Two level shelves, one each side of an underwater vehicle's pressure hull, join its end plates and carry cables, floats and cover. Datum: hull axis; x outward, y lengthwise, shelf mid-plane at z = 0.

- End plates: inner faces at y = ±190, holes at x = 77 and 93, z = 0, for 4.2 mm tapping screws that reach up to 20 mm in.
- Hull: 110 mm diameter, with a 138 mm collar from y = 182 to 190 at one end.
- Float screws, M6, at x = 91, y = ±93; together they pull 50 N up or down.
- Cover screws, 2.9 mm tapping, at x = 96, y = -15 and -53.
- Cables 5.5 and 4 mm thick lie at x = 65 and 69.7 on both faces, tied down at y = ±112 and ±150 with straps 3.6 mm wide.
- Propeller ducts come within 13 mm of the mid-plane near x = 95, y = ±148.
- One form must serve both sides. Fresh and salt water; 40 a year.

The shelf must be light in water, hold tapping screws and never corrode, so I rout it from 12 mm HDPE sheet, which floats. Half of that plus a 5.5 mm cable is 11.5 mm, inside the 13 mm under the ducts.

The inner edge runs at x = 55.5, half a millimetre off the hull, and the outer at 100. For the last 11 mm at each end the inner edge steps out to 70, clear of the collar. Both ends have the step, and the cover's pilot holes are repeated at y = ±15 and ±53, so the same piece turned half round fits the other side.

Pairs of 4.5 mm holes at x = 61 and 73 straddle the cables for the ties. The end pilots are 3.3 mm and 23 deep, leaving room beyond the screw's point. The 50 N bends the shelf to about 2.7 MPa at a float screw's hole, little even for HDPE.

The model, in CadQuery:

```python
"""Deck."""

import cadquery as cq

SIDES = (1, -1)
CLEAR = {2: 2.4, 2.5: 2.9, 3: 3.4, 4: 4.5, 5: 5.5, 6: 6.6}  # clearance holes, ISO 273
PILOT = {2.2: 1.7, 2.9: 2.3, 4.2: 3.3}  # pilot holes of thread-forming screws
PLATE_Y = 190
DECK_X, DECK_T = 100, 12
DECK_INNER, DECK_END, DECK_STEP = 55.5, 70, 180  # clear of the hull and, either way round, of the stern collar
DECK_SCREWS_X, DECK_SCREW_DEEP = (77, 93), 23
TIE_HOLE_D, TIE_HOLES_X, TIE_Y = 4.5, (61, 73), (112, 150)  # ties go through the decks, under the ducts
CLEAT_Y = -34
CLEAT_X = 96
CLEAT_PITCH = 38
FLOAT_SCREW_X, FLOAT_SCREW_Y = 91, 93

CLEAT_HOLES = [(CLEAT_X, CLEAT_Y + s * CLEAT_PITCH / 2) for s in SIDES]
FLOAT_HOLES = [(FLOAT_SCREW_X, s * FLOAT_SCREW_Y) for s in SIDES]
DECK_CLEAT_HOLES = [(x, s * y) for x, y in CLEAT_HOLES for s in SIDES]  # both ways round, so that one deck serves both sides
DECK_TIE_HOLES = [(x, s * y) for x in TIE_HOLES_X for y in TIE_Y for s in SIDES]

half = [(DECK_X, PLATE_Y), (DECK_END, PLATE_Y), (DECK_END, DECK_STEP - 1), (DECK_INNER, DECK_STEP - 1)]
deck = (
    cq.Workplane("XY")
    .polyline([*half, *[(x, -y) for x, y in reversed(half)]])
    .close()
    .extrude(DECK_T / 2, both=True)
    .edges(cq.selectors.BoxSelector((DECK_END - 1, -DECK_STEP, -1), (DECK_END + 1, DECK_STEP, 1)))
    .fillet(5)
    .edges("|Z and <X")
    .fillet(2)
    .faces(">Z")
    .workplane(origin=(0, 0, 0))
    .pushPoints(FLOAT_HOLES)
    .hole(CLEAR[6])
    .pushPoints(DECK_CLEAT_HOLES)
    .hole(PILOT[2.9])
    .pushPoints(DECK_TIE_HOLES)
    .hole(TIE_HOLE_D)
)

end_holes = (
    cq.Workplane("XZ", origin=(0, PLATE_Y, 0))
    .pushPoints([(x, 0) for x in DECK_SCREWS_X])
    .circle(PILOT[4.2] / 2)
    .extrude(DECK_SCREW_DEEP)
)

result = deck.cut(end_holes).cut(end_holes.mirror("XZ"))
```
